Background: a robot's bumper skirt hangs below its frame, with an open slot between them through which laser scanners look out. Four spacers cross the slot and hold the skirt.

- Distance between the skirt's bar and the frame plate: 40 mm, faces parallel.
- The bar has two 4.5 mm holes, 16 mm apart; the plate above has two M4 threads in line with them.
- Some spacers pass through a window of 36 × 11.8 mm in a plastic cover and must clear it.
- They should fill as little of the slot as possible.
- If the robot drives against a wall at full force, it pushes with 1,230 N, shared by the two spacers at that end: about 600 N each, level, from any side.
- In plain view, and wiped with disinfectant.
- 200 a year are needed.

The spacer is a block with two holes, so I saw it from 30 × 10 mm aluminium flat bar, 40 mm long. Aluminium doesn't rust where wet cloths reach it, and powder coat gives it a finish. Long screws pass right through from the bar into the plate, so the block needs no thread and is only ever squeezed.

The section is close to the least that holds two M4 screws 16 mm apart. With 4.5 mm holes, 2.75 mm of metal is left on each flat side and 4.75 mm at the ends. It clears the window by 3 mm at each end and 0.9 mm at each side.

The worst push comes across the thin side. Six hundred newtons at half the height, 20 mm, is 12 N·m. Over 5 mm of half thickness that pulls with 2.4 kN, or 1.2 kN for each screw, which an M4 screw of ordinary strength holds.

CAD program (CadQuery, mm):

```python
"""Slot post."""

import cadquery as cq

SIDES = (-1, 1)  # left and right, or front and rear
CLEARANCE = {3: 3.4, 4: 4.5, 5: 5.5, 6: 6.6, 8: 9, 10: 11}
SKIRT_TOP = 50
BODY_BOTTOM = 86
SKIRT_T = 4
SLOT_POST = (30, 10, BODY_BOTTOM - SKIRT_TOP + SKIRT_T)
SLOT_POST_PITCH = 16


def pair(pitch):
    return [(s * pitch / 2, 0) for s in SIDES]


def make_slot_post():
    return (
        cq.Workplane("XY")
        .box(*SLOT_POST, centered=(True, True, False))
        .faces(">Z")
        .workplane()
        .pushPoints(pair(SLOT_POST_PITCH))
        .hole(CLEARANCE[4])
    )


result = make_slot_post()
```
